Accessories for a food conveyor hang on a spindle of up to 13.5 mm, which should lift out upward, and this part carries it on the 5 mm thick near side plate. The spindle lies along the belt's travel, 163 mm above the plate's top edge and 11 mm inboard of its outer face, and rests at two places 237 mm apart; the belt runs 25 mm below that top edge, begins 35 mm inboard of the outer face and carries pieces up to 60 mm tall. Inside the plate lies an 18 mm thick plastic strip, with a notch 14 mm wide and 26 mm deep under the front resting place, and it ends before the rear one. Allow for 5 kg and a 50 N push across the belt, with daily hosing at 80 °C; 30 a year.

Both notches must stay in line, so they are cut in the two cheeks of one folded piece of 3 mm stainless 304. They are 14 mm wide and 28 mm deep, open at the top.

The web that joins the cheeks reaches 13 mm over the belt's edge. It therefore starts only 88 mm above the plate, which is 113 mm above the belt and leaves 53 mm over the tallest piece. Below it only the cheeks go down, tapering to feet 23 mm wide.

Each foot stands on the plate's edge and runs 18 mm down its inside, so it can be welded on two faces. The front one fits in the strip's notch with 5.5 mm to spare on either side.

A 50 N push puts 25 x 163 = 4,075 N mm on each foot; divided by 264 mm³ that is 15 N/mm².

The part in CadQuery (millimetres):

```python
"""Holder. A folded plate on two legs; its notches take the spindle of an accessory. The origin is under the web's back."""

import cadquery as cq

PLATE = 5
MEDIUM_SHEET = 3
MEDIUM_BEND = 4  # inside radius of folds in the medium sheet
SIDE_Y = 385
HOLDER_W = 240
HOLDER_Y = -337
HOLDER_DEPTH = 55
HOLDER_H = 184
HOLDER_WEB = 96
HOLDER_NOTCH, HOLDER_NOTCH_DEPTH, HOLDER_NOTCH_AT, HOLDER_FOOT, HOLDER_STEP = 14, 28, 37, 23, 12
HOLDER_HEEL = 18  # each foot is welded so far down the inside of the side plate


def channel(width, height, t, bend):
    """Section of a folded U that stands on y = 0, by its outside sizes."""
    x, r = width / 2, bend + t
    return (
        cq.Workplane("XY")
        .moveTo(-x, height)
        .lineTo(-x, r)
        .tangentArcPoint((r, -r))
        .lineTo(x - r, 0)
        .tangentArcPoint((r, r))
        .lineTo(x, height)
        .lineTo(x - t, height)
        .lineTo(x - t, r)
        .tangentArcPoint((-bend, -bend))
        .lineTo(r - x, t)
        .tangentArcPoint((-bend, bend))
        .lineTo(t - x, height)
        .close()
    )


foot, web = HOLDER_Y + SIDE_Y, HOLDER_H - HOLDER_WEB

profile = (
    cq.Workplane("YZ")
    .polyline([
        (-foot, 0), (PLATE - foot, 0), (PLATE - foot, -HOLDER_HEEL), (HOLDER_FOOT - foot, -HOLDER_HEEL), (HOLDER_FOOT - foot, 0),
        (-HOLDER_STEP, web), (1, web), (1, HOLDER_H), (-HOLDER_DEPTH, HOLDER_H), (-HOLDER_DEPTH, web),
    ])
    .close()
    .extrude(HOLDER_W, both=True)
)
notch = (
    cq.Workplane("YZ")
    .center(-HOLDER_NOTCH_AT, HOLDER_H)
    .slot2D(2 * HOLDER_NOTCH_DEPTH, HOLDER_NOTCH, 90)
    .extrude(HOLDER_W, both=True)
)

result = (
    channel(HOLDER_W, HOLDER_DEPTH, MEDIUM_SHEET, MEDIUM_BEND)
    .extrude(HOLDER_H, both=True)
    .rotate((0, 0, 0), (0, 0, 1), 180)
    .intersect(profile)
    .cut(notch)
)
```
